In a powered walking exoskeleton, this part hangs one leg and one waist panel on the pelvis beam and sets the hip width. Positions are outward from the body's middle and up from the hip axis.

- Beam: a tongue 46 x 11.9 mm with round ends, 8 mm high, centred at 101 out, 150 up. A 52 x 22 mm clamp plate is screwed to it from the other side.
- Setting: 9 mm inward to 21 mm outward, with an end to both.
- Leg bracket: end face 20 x 56 mm, with an 8 mm pin standing out 8 mm at 199 out, 150 up, and M8 screws 20 mm above and below. The leg tilts 3° out and 1° in, then is clamped.
- Waist panel: M4 screws at 84 and 122 out, 262 and 322 up.
- Load: 64 N m about the left-right axis, from leg to panel.
- One shape for both sides; 80 a year.

Everything mates on two parallel faces, so I mill it from flat 7075 plate. At 10 mm thick, the 8 mm tongue stays 2 mm below the far face and the clamp plate pinches this part.

The slot is 12 mm wide and 76 mm long: the 46 mm tongue plus 30 mm of setting. Its ends are the stops. Round the pin's hole, two curved slots on a 20 mm radius let the M8 screws move 4° and end the tilt.

A post rises to the waist panel. Its narrowest part is 24 mm wide, so 64 N m bends it at 64,000 / (24 x 10² / 6) = 160 MPa, about a third of 7075's yield. Above, it widens to take all four M4 threads, with a window between them to save mass. The pin's hole has a lead-in on both faces, so the part can be turned over for the other leg.

The part in build123d (millimetres):

```python
"""Width slider, drawn lying flat: X outward from the body's middle, Y up from the hip axis, Z through the thickness from its middle.
Heights such as BEAM_Z therefore run along Y.
"""

import functools
from build123d import *

HIP_HALF = 209
WIDTH_RANGE = (-9, 21)
SPLAY_RANGE = (-1, 3)
LOOSE = 0.02
LEAD_IN = 0.4
LINK_T = 10
TONGUE_L = 46
TONGUE_W = 12
BEAM_Z = 150
BEAM_H = 56
BEAM_TONGUE = 101
ARM_T = 20
SPLAY_PITCH = 40
PIVOT_D = 8
ARM_X = HIP_HALF - ARM_T / 2
POST_X = 84
POST_W = 24
POST_TOP = 335
WING_SCREWS = (262, 322)
GUSSET_X = 122
GUSSET_END = 131
Z = Vector(0, 0, 1)
ON_END = (Align.CENTER, Align.CENTER, Align.MIN)


def facing(points, way):
    return [Plane(p, z_dir=way).location for p in points]


def pegs(points, d, length, way=Z, mode=Mode.ADD):
    with Locations(*facing(points, way)):
        Cylinder(d / 2, length, align=ON_END, mode=mode)


def holes(points, d, depth, way=Z, point=False):
    """Holes from these points along way; point leaves the drill's cone."""
    pegs(points, d, depth, way, Mode.SUBTRACT)
    if point:
        with Locations(*facing([Vector(p) + way * depth for p in points], way)):
            Cone(d / 2, 0, 0.3 * d, align=ON_END, mode=Mode.SUBTRACT)


def seats(points, d, depth, way=Z, point=False):
    """Holes that something is fitted into, with a lead-in."""
    holes(points, d, depth, way, point)
    with Locations(*facing(points, way)):
        Cone(d / 2 + LEAD_IN, d / 2 - LEAD_IN, 2 * LEAD_IN, align=ON_END, mode=Mode.SUBTRACT)


def outline(corners, radius=0):
    """A polygon with rounded corners; a third number is that corner's own radius."""
    with BuildSketch() as sketch:
        with BuildLine():
            Polyline(*[c[:2] for c in corners], close=True)
        make_face()
        for c in corners:
            if r := (c[2] if len(c) > 2 else radius):
                fillet(sketch.vertices().sort_by_distance((c[0], c[1], 0))[0], r)
    face = sketch.face()
    return face if face.normal_at().Z > 0 else -face


def window(x, y, radius):
    return outline([(x[0], y[0]), (x[1], y[0]), (x[1], y[1]), (x[0], y[1])], radius)


def level(z):
    return Plane.XY.offset(z)


BEAM_EDGES = (BEAM_Z - BEAM_H / 2, BEAM_Z + BEAM_H / 2)


@functools.cache
def make_width_slider():
    (low, high), inner, outer = BEAM_EDGES, 50, HIP_HALF + 2
    post, neck = (POST_X - POST_W / 2, POST_X + POST_W / 2), sum(WING_SCREWS) - POST_TOP
    with BuildPart() as part:
        with BuildSketch(level(-LINK_T / 2)):
            add(outline([(inner, low, 6), (outer, low, 4), (outer, high, 4), (post[1], high, 12), (post[1], neck, 12), (GUSSET_END, neck, 8), (GUSSET_END, POST_TOP, 8),
                         (post[0], POST_TOP, 8), (post[0], high, 12), (inner, high, 6)]))
            add(window((POST_X + 4, GUSSET_X), (WING_SCREWS[0] + 9, WING_SCREWS[1] - 9), 8), mode=Mode.SUBTRACT)
            with Locations((BEAM_TONGUE - sum(WIDTH_RANGE) / 2, BEAM_Z)):
                SlotOverall(TONGUE_L + WIDTH_RANGE[1] - WIDTH_RANGE[0], TONGUE_W, mode=Mode.SUBTRACT)
            with Locations((ARM_X, BEAM_Z)):
                for way in (90, -90):  # curved slots end the splay
                    SlotArc(Edge.make_circle(SPLAY_PITCH / 2, start_angle=way + SPLAY_RANGE[0], end_angle=way + SPLAY_RANGE[1]), 8.1, mode=Mode.SUBTRACT)
            with Locations(*[(x, z) for x in (POST_X, GUSSET_X) for z in WING_SCREWS]):
                Circle(2, mode=Mode.SUBTRACT)
        extrude(amount=LINK_T)
        for way in (1, -1):
            seats([(ARM_X, BEAM_Z, -way * LINK_T / 2)], PIVOT_D + LOOSE, LINK_T, Z * way)
    return part.part


result = make_width_slider()
```
